Our drone's battery slides in from the rear and needs a catch that a thumb can release. It sits in a well of the pack's lid. Datum: pack underside z = 0, y rearward.

The well is 12.2 wide. From y = 6.3 to 13.5 its floor is a seat at z = 14.7, with two 1.65 mm pegs at x = ±3, y = 10. From y = 13.5 to the open rear end at 38 the floor is at z = 12. The lid's top is z = 16.5.

When the pack is home, the inner face of the shell's rear wall is at about y = 29.6, and the edge of its opening at z = 17. The thumb reaches the part that sticks out behind the wall, past y = 31. The pack weighs 42 g and is changed after every flight, so the catch has to last and click in by itself. Number a year: 100,000.

The catch must bend at every battery change, so I give it the full length of the well. It is an ABS tongue, 11 wide and 1.8 thick, running from a root at y = 13.5 to the pack's end. Its barb rises to z = 18, 1 mm above the edge of the opening, and stands 0.4 clear of the wall.

Pressed at y = 35, the beam formula gives about 6 N to lower the barb by 1 mm (E = 2,200 MPa, I = 5.3 mm⁴). The root then strains by 1%, which ABS stands repeatedly. The well's floor stops the tongue after 2.7 mm, so a hard thumb can't overbend it.

The barb's front slopes, so the pack clicks in; its rear face is upright and holds. Three low ribs give the thumb grip. The 7 mm foot has holes for the pegs and is welded to its seat. The gate is at the foot, so the melt runs along the tongue.

A flat foot on the flat seat would leave the ultrasonic weld nothing to melt first. So the underside has two energy directors, at y = 8 and y = 12: pointed ridges across the foot, 9 long, 0.6 wide and 0.3 high. The foot is drawn as moulded, with the ridges down to z = 14.4; the weld melts them, and the foot sinks on to its seat at z = 14.7.

The part in CadQuery (millimetres):

```python
"""Battery latch. A tongue with a barb and a thumb pad. Its foot is welded on the lid's seat, and the well's floor stops it."""

import math
import cadquery as cq

PACK_Y = (-19.5, 38)
PACK_H = 16.5
PACK_WALL = 1
LATCH_W = 11
LATCH_T = 1.8
LATCH_ROOT = 13.5
LATCH_Y = 29.2
LATCH_BARB = 1.5
LATCH_FOOT = 7
LATCH_PIN_D = 1.8
LATCH_PIN_X = 3
DIRECTOR_Y = (8, 12)  # energy directors under the foot
DIRECTOR_W = 0.6
DIRECTOR_H = 0.3


def tan(degrees):
    return math.tan(math.radians(degrees))


def both(x, y):
    return [(-x, y), (x, y)]


def outline(w, l, r, z):
    """A rectangle at height z, with round corners of radius r."""
    return cq.Sketch().rect(w, l).vertices().fillet(r).moved(cq.Location(cq.Vector(0, 0, z)))


def block(w, l, root, tip, r, draft=0.7, at=(0, 0)):
    """A rib, pad or pocket along z: w by l at its tip, drafted toward its root."""
    grow = abs(tip - root) * tan(draft)
    return (
        cq.Workplane("XY")
        .placeSketch(outline(w + 2 * grow, l + 2 * grow, r + grow, root), outline(w, l, r, tip))
        .loft(ruled=True)
        .translate((at[0], at[1], 0))
    )


TUB_H = PACK_H - PACK_WALL
LATCH_PINS = both(LATCH_PIN_X, LATCH_ROOT - LATCH_FOOT / 2)

rear, start = PACK_Y[1], LATCH_ROOT - LATCH_FOOT
latch = block(LATCH_W, rear - start, PACK_H - LATCH_T, PACK_H, 1, 1, at=(0, (rear + start) / 2))

barb = (
    cq.Workplane("YZ")
    .polyline([
        (LATCH_Y - 3.2, PACK_H - 0.1),
        (LATCH_Y, PACK_H - 0.1),
        (LATCH_Y, PACK_H + LATCH_BARB),
        (LATCH_Y - 0.6, PACK_H + LATCH_BARB),
    ])
    .close()
    .extrude(LATCH_W / 2 - 1, both=True)
)
latch = latch.union(barb)

for k in range(3):
    latch = latch.union(block(LATCH_W - 1, 0.9, PACK_H - 0.1, PACK_H + 0.6, 0.3, 10, at=(0, rear - 1.3 - 1.7 * k)))

pins = (
    cq.Workplane("XY", origin=(0, 0, TUB_H - 1))
    .pushPoints(LATCH_PINS)
    .circle((LATCH_PIN_D + 0.15) / 2)
    .extrude(PACK_H + 1 - (TUB_H - 1))
)
latch = latch.cut(pins)

# energy directors, as moulded; the weld melts them into the lid's seat
sole = PACK_H - LATCH_T
for y in DIRECTOR_Y:
    director = (
        cq.Workplane("YZ")
        .polyline([
            (y, sole - DIRECTOR_H),
            (y + DIRECTOR_W / 2, sole),
            (y + DIRECTOR_W / 2, sole + 0.1),
            (y - DIRECTOR_W / 2, sole + 0.1),
            (y - DIRECTOR_W / 2, sole),
        ])
        .close()
        .extrude(LATCH_W / 2 - 1, both=True)
    )
    latch = latch.union(director)

result = latch
```
